Damp fertiliser bridges over the outlet of a drone's hopper and stops flowing. A motor shaft rises through the outlet's floor; design what it turns to keep the granules moving.

Heights are from the shaft's shoulder, radii from its axis.
- Above the 8 mm shoulder, the shaft is 6 mm round with a flat 1 mm deep, for 1.8 mm. Then comes an M4 thread with a locknut.
- The outlet is 104 mm across. Its floor lies 7.5 mm below the shoulder.
- Granules leave through two ports in the floor, between radii of 18 and 50 mm.
- Speed is 1,000 rpm. If something jams, the motor gives up to 1.5 N m.
- It must stir without milling the granules to dust, and resist wet fertiliser.
- 3,000 a year; a user may take it off for cleaning.

Breaking a bridge takes only a small moving bar, so I keep this flat: one cut shape with no bends or welds. Stainless 304 stands up to wet fertiliser without paint, which granules would soon wear away. A laser cuts it from 2 mm sheet, and at 3,000 a year that needs no press tool.

The bar is 76 mm long, so it sweeps over the inner part of both ports. It leaves 14 mm to the outlet's wall, enough for granules to pass without being pinched. At 1,000 rpm its tips move at 4 m/s.

It is 13.8 mm wide in the middle, because the shaft's hole takes 6.2 mm of that, and tapers to 6 mm at the tips, where less strength is needed and less drag is wanted. Rounded corners are gentler on granules and fingers. The laser leaves sharp edges along both faces, which could cut the hand that takes the bar off for cleaning, so the whole outline is then broken by 0.3 mm on both faces. The D-shaped hole takes the drive. The sheet is slightly thicker than the 1.8 mm flat is long, so that the locknut can clamp the bar and not the shaft's step. Alone, the nut would hardly find the bar: an M4 nut is 7 mm across flats, its bearing face can be as small as 5.9 mm, and the hole is 6.2 mm. So a stainless M4 washer, 9 mm across and 0.8 mm thick, goes under the nut; bar, washer and 5 mm nut take 7.8 mm of the 9 mm that the shaft rises above its shoulder.

The model, in CadQuery:

```python
"""Stirrer."""

import math

import cadquery as cq

STIRRER = (76, 14, 2)
STIRRER_SEAT = 6
EDGE_BREAK = 0.3


def d_shaft(d, height):
    flat = d / 2 - 1
    half = math.sqrt((d / 2) ** 2 - flat**2)
    return (
        cq.Workplane("XY")
        .moveTo(flat, -half)
        .lineTo(flat, half)
        .threePointArc((-d / 2, 0), (flat, -half))
        .close()
        .extrude(height)
    )


length, wide, thick = STIRRER
stirrer = (
    cq.Workplane("XY")
    .polyline([(length / 2, 3), (0, wide / 2), (-length / 2, 3), (-length / 2, -3), (0, -wide / 2), (length / 2, -3)])
    .close()
    .extrude(thick)
    .edges(">Y or <Y")
    .fillet(20)
    .edges("|Z and (>X or <X)")
    .fillet(2)
)
stirrer = stirrer.faces("<Z or >Z").edges().chamfer(EDGE_BREAK)  # the hand meets these at each cleaning
stirrer = stirrer.cut(d_shaft(STIRRER_SEAT + 0.2, thick))  # a 9 mm washer bridges this hole under the locknut

result = stirrer
```
